- One standing axle carries the two front rollers of a belt-driven site robot, and shifts to tension the belts. 150 a year.
- Datum: the machine's middle, x outward to both sides alike.
- Chassis plates from x = 110 to 122 have slots 20.2 high, which let the axle go 4 forward and 14 back. An M6 screw from the front at x = 116 pulls it forward.
- Ball bearings with a 20 bore sit at x = 124 to 136 and 312 to 324, with loose spacers up to x = 326. They must slide on by hand.
- End caps have slots 12 high, from x = 326.5 to 341. An M6 set screw at x = 337 pushes the axle's end forward.
- Each roller loads it with 950 N rearward from the belt and up to 600 N upward.
- Wet cement and sand all round.

The two loads on a roller add up to 1,124 N, half at each bearing. The end in the cap then carries about 549 N, 11 mm beyond the shoulder. The thin end is the weakest section: 6.0 N m on 11.9 mm is 37 MPa, against 205 MPa for stainless 304. That steel also stands the wet cement without a coating.

I make it as one bar, 681 long, so both rollers share an axis. The body is ground to 19.98, a slip fit for the bearings, since a dealer must be able to draw the rollers off. Each end steps down to 11.9 for the cap's slot.

Two M6 threads go right through at x = ±116. The front screws turn in them and draw the axle forward, which tensions the belts. They also square it to the drive rollers, but one bar skews both front rollers alike, so they can't track one belt alone: the guide rib inside each belt keeps that in line.

The model, in OpenSCAD:

```openscad
// Front axle, drawn along z, which is the brief's x; the machine's front is toward -y.

$fn = 96;

SHAFT_D = 20;
ROLLER_L = 200;
ROLLER_X = 124;
INNER_X = 110;
INNER_T = 12;
SIDE_X = 328;
INNER_OUT = INNER_X + INNER_T;
SPACER_T = ROLLER_X - INNER_OUT;
CAP_FLANGE_T = 1.5;
// they leave the rollers 0.5 of end float
CAP_X = SIDE_X - CAP_FLANGE_T;
JOURNAL_X = ROLLER_X + ROLLER_L + SPACER_T;
STUB_D = 12;
STUB_L = 14;
SLIP = 0.02;
AXLE_D = SHAFT_D - SLIP;
BOTH = [1, -1];

INNER_MID = INNER_X + INNER_T / 2;
AXLE_HOLE_D = 6;
AXLE_END = CAP_X + STUB_L;
AXLE_HALF = [
    [AXLE_D, JOURNAL_X - 0.5],
    [AXLE_D - 1, JOURNAL_X],
    [STUB_D - 0.1, JOURNAL_X],
    [STUB_D - 0.1, AXLE_END - 1],
    [STUB_D - 2.1, AXLE_END]
];
AXLE = concat(
    [for (i = [len(AXLE_HALF) - 1 : -1 : 0]) [AXLE_HALF[i][0], -AXLE_HALF[i][1]]],
    AXLE_HALF
);

// Revolves (diameter, z) points about z; the list rises, and the axis closes it.
module turned(outside) {
    low = outside[0][1];
    high = outside[len(outside) - 1][1];
    rotate_extrude()
        polygon(concat(
            [[0, low]],
            [for (p = outside) [p[0] / 2, p[1]]],
            [[0, high]]
        ));
}

difference() {
    turned(AXLE);

    // tapped through, from the front
    for (s = BOTH)
        translate([0, -SHAFT_D / 2, s * INNER_MID])
            rotate([-90, 0, 0])
                cylinder(d = AXLE_HOLE_D, h = SHAFT_D);
}
```
